A strain wave gear swings a robot's arm through this upright shaft, which also carries the arm's vacuum. Heights are from the upper face of the gear's cup, whose boss is 3 mm thick, 23 across and bored 11, with six M4 screws on a 17 mm circle. Above it come a 25 x 37 x 7 bearing from 3.5 to 10.5, a sensor collar of 23.5 bore from 22 to 29, two O-rings of 22 mm bore at 41.5 and 50.5 with a still vacuum groove between them at 46, and a 20 x 32 x 7 bearing from 77 to 84. At 84 the arm's plate sits on top, with four M3 screws and two 3 mm dowels on a 14 mm circle and a vacuum hole in its centre. The gear peaks at 23 N m. 300 a year, greased, in clean air.

Seals run on this shaft and vacuum passes through it, so I choose 303 stainless, turned, with the journals, seal track and cup pilot ground in one holding.

Assembly sets the steps. Above the 28 mm collar each diameter is smaller than the last: 25, 23.5, 22, 20. No bearing or sensor collar is ever pushed over the 22 mm track and scratches it.

A 4 mm bore runs down from the top to a 2 mm cross-hole at 46. Its mouth is flared, so that the lower seal isn't cut as it passes, and the track starts with a tapered lead-in. An O-ring seat, 6.5 mm across, seals the top face.

Strength is ample. At the 19.5 mm relief groove, with screw and dowel holes taken out, 23 N m gives less than 20 MPa of shear. The two dowels could carry the torque alone, at 23 / 0.014 = 1.6 kN each.

The part in FreeCAD (millimetres):

```python
"""Reach shaft. Above its widest part each step is smaller than the one below it, so that no bearing and no collar slides over the seals' track.

Drawn upright from the lower end of its pilot, 3 below the upper face of the gear's cup.
Names in capitals that end in _Z or _TOP are heights in the robot, where that face is at 356."""

import math

import FreeCAD as App
import Part
from FreeCAD import Vector

CENTRE = [(0, 0)]
FLIP = App.Rotation(Vector(0, 1, 0), 180)


def polar(r, angle):
    return r * math.cos(math.radians(angle)), r * math.sin(math.radians(angle))


def circle_of(d, count, start=0):
    return [polar(d / 2, start + 360 * k / count) for k in range(count)]


def from_above(z, points):
    return [App.Placement(Vector(x, y, z), App.Rotation()) for x, y in points]


def from_below(z, points):
    return [App.Placement(Vector(x, y, z), FLIP) for x, y in points]


PITCH = {3: 0.5, 4: 0.7}
EDGE = 0.3  # broken edge and lead-in of turned pieces
FIT = 0.04  # play of a pilot, off the shaft
CLOSE_FIT = 0.005  # play of a ground journal in a ring that slides on, and of the pilots that centre the reach gear
GRIP = 0.01  # interference of a bearing or a dowel in its seat
JOURNAL = 0.005  # a ground journal over its bearing's bore: k5
RELIEF_W, RELIEF_H = 1.3, 0.25  # groove at its shoulder, for the wheel
DRILL_POINT = 0.3  # length of a 118 degree point, in drill diameters
HEAD_Z = 388
SHOULDER_BEARING, GEAR_BEARING = (20, 32, 7, 23.8), (25, 37, 7, 28.8)  # bore, outside, width, inner ring
SHAFT_Z, GEAR_BEARING_Z, SHAFT_COLLAR_D, FLAG_SEAT_D, SEAL_TRACK_D, SHAFT_BORE, SHAFT_PORT_D = 356, 359.5, 28, 23.5, 22, 4, 2
WAVE_Z = GEAR_BEARING_Z + GEAR_BEARING[2]
SEAL_SEAT_D, SEAL_SEAT_H = 6.5, 0.75  # for an O-ring 4.5 x 1 in a face
SEAL_LEAD_W, SEAL_LEAD_L = 0.35, 0.9  # lead-in that an O-ring slides over
GALLERY_Z = 402
GALLERY_ANGLE = 180
FLEX_BOSS_D, FLEX_BORE, FLEX_BOSS_T, FLEX_THREAD = 23, 11, 3, 4  # the boss of a size 14 cup takes six M4 of class 12.9, drawn to 4.5 N m on a degreased face
FLEX_SCREWS = circle_of(17, 6)
INNER_PULLEY_TOP = 440
SHOULDER_BEARING_Z = INNER_PULLEY_TOP - SHOULDER_BEARING[2]
SHAFT_SCREWS, SHAFT_DOWELS, SHAFT_DOWEL, SHAFT_DOWEL_IN = circle_of(14, 4, 45), circle_of(14, 2, 90), 3, 6.5


def turned_outline(z, outside, inside, edge=EDGE):
    """Corners (r, height above z) of a half section. outside, inside: steps (diameter, top) upward from z. Square outer corners are broken."""
    def side(steps):
        starts = [z] + [top for _, top in steps]
        return [(d / 2, h - z) for (d, top), start in zip(steps, starts) for h in (start, top)]

    corners, broken = side(outside) + side(inside)[::-1], []
    for a, b, c in zip(corners[-1:] + corners, corners, corners[1:] + corners[:1]):
        convex = (b[0] - a[0]) * (c[1] - b[1]) > (b[1] - a[1]) * (c[0] - b[0])
        if convex and b[0] and min(math.dist(a, b), math.dist(b, c)) > 3 * edge:
            broken += [tuple(q + (p - q) * edge / math.dist(n, b) for p, q in zip(n, b)) for n in (a, c)]
        else:
            broken.append(b)
    return broken


def revolved(corners):
    """The solid of a half section with corners (r, z)."""
    points = [Vector(r, 0, z) for r, z in corners]
    return Part.Face(Part.makePolygon(points + points[:1])).revolve(Vector(0, 0, 0), Vector(0, 0, 1), 360)


def blind(places, *bores):
    """Drilled holes that end in the drill's point. bores: steps (diameter, depth) downward."""
    corners, start = [(0, 0)], 0
    for d, depth in bores:
        corners += [(d / 2, -start), (d / 2, -depth)]
        start = depth
    corners.append((0, -start - DRILL_POINT * d))
    hole = revolved(corners)
    return [hole.transformed(place.toMatrix()) for place in places]


def core_d(m):
    return round(20 * (m - PITCH[m])) / 20 if m < 4 else round(m - PITCH[m], 1)


def pilot_d(d):
    return round(d - 0.2, 1)


def tap(places, m, depth):
    """A blind thread, with its core hole three pitches deeper."""
    return blind(places, (m, depth), (core_d(m), depth + 3 * PITCH[m]))


def ream(places, d, depth):
    """A blind reamed hole, with room for the reamer's lead and its chips."""
    return blind(places, (d, depth), (pilot_d(d), depth + 0.6))


def relief_d(d):
    return round(d) - 2 * RELIEF_H


def journal(d, z, top):
    """Steps of a ground journal that stands on a shoulder at z."""
    return [(relief_d(d), z + RELIEF_W), (d, top)]


z, r = SHAFT_Z - FLEX_BOSS_T, SEAL_TRACK_D / 2
top, track_top = INNER_PULLEY_TOP - z, SHOULDER_BEARING_Z - z

shaft = revolved(turned_outline(
    z,
    [(FLEX_BORE - CLOSE_FIT, SHAFT_Z - RELIEF_W), (relief_d(FLEX_BORE), SHAFT_Z), (FLEX_BOSS_D, SHAFT_Z + 1), (SHAFT_COLLAR_D, GEAR_BEARING_Z),
     *journal(GEAR_BEARING[0] + JOURNAL, GEAR_BEARING_Z, WAVE_Z), (FLAG_SEAT_D - FIT, HEAD_Z), *journal(SEAL_TRACK_D, HEAD_Z, SHOULDER_BEARING_Z),
     *journal(SHOULDER_BEARING[0] - CLOSE_FIT, SHOULDER_BEARING_Z, INNER_PULLEY_TOP)],
    [(0, GALLERY_Z), (SHAFT_BORE, INNER_PULLEY_TOP - SEAL_SEAT_H), (SEAL_SEAT_D, INNER_PULLEY_TOP)]))
shaft = shaft.cut(revolved([(r - SEAL_LEAD_W, track_top), (r + SEAL_LEAD_W, track_top - 2 * SEAL_LEAD_L), (r + SEAL_LEAD_W, track_top)]))
for hole in blind(from_above(GALLERY_Z - z, CENTRE), (SHAFT_BORE, 2)):
    shaft = shaft.cut(hole)
shaft = shaft.removeSplitter()

gallery, outward = Vector(0, 0, GALLERY_Z - z), Vector(*polar(1, GALLERY_ANGLE), 0)
shaft = shaft.cut(Part.makeCylinder(SHAFT_PORT_D / 2, r, gallery, outward))
# so that its edge doesn't cut the seal that it passes
shaft = shaft.cut(Part.makeCone(SHAFT_PORT_D / 2, SHAFT_PORT_D / 2 + 0.5, 0.5, gallery + outward * (r - 0.5), outward))

holes = tap(from_below(FLEX_BOSS_T, FLEX_SCREWS), FLEX_THREAD, 6.5)
holes += tap(from_above(top, SHAFT_SCREWS), 3, 11)
holes += ream(from_above(top, SHAFT_DOWELS), SHAFT_DOWEL - GRIP, SHAFT_DOWEL_IN)
for hole in holes:
    shaft = shaft.cut(hole)

result = shaft.removeSplitter()
Part.show(result)
```
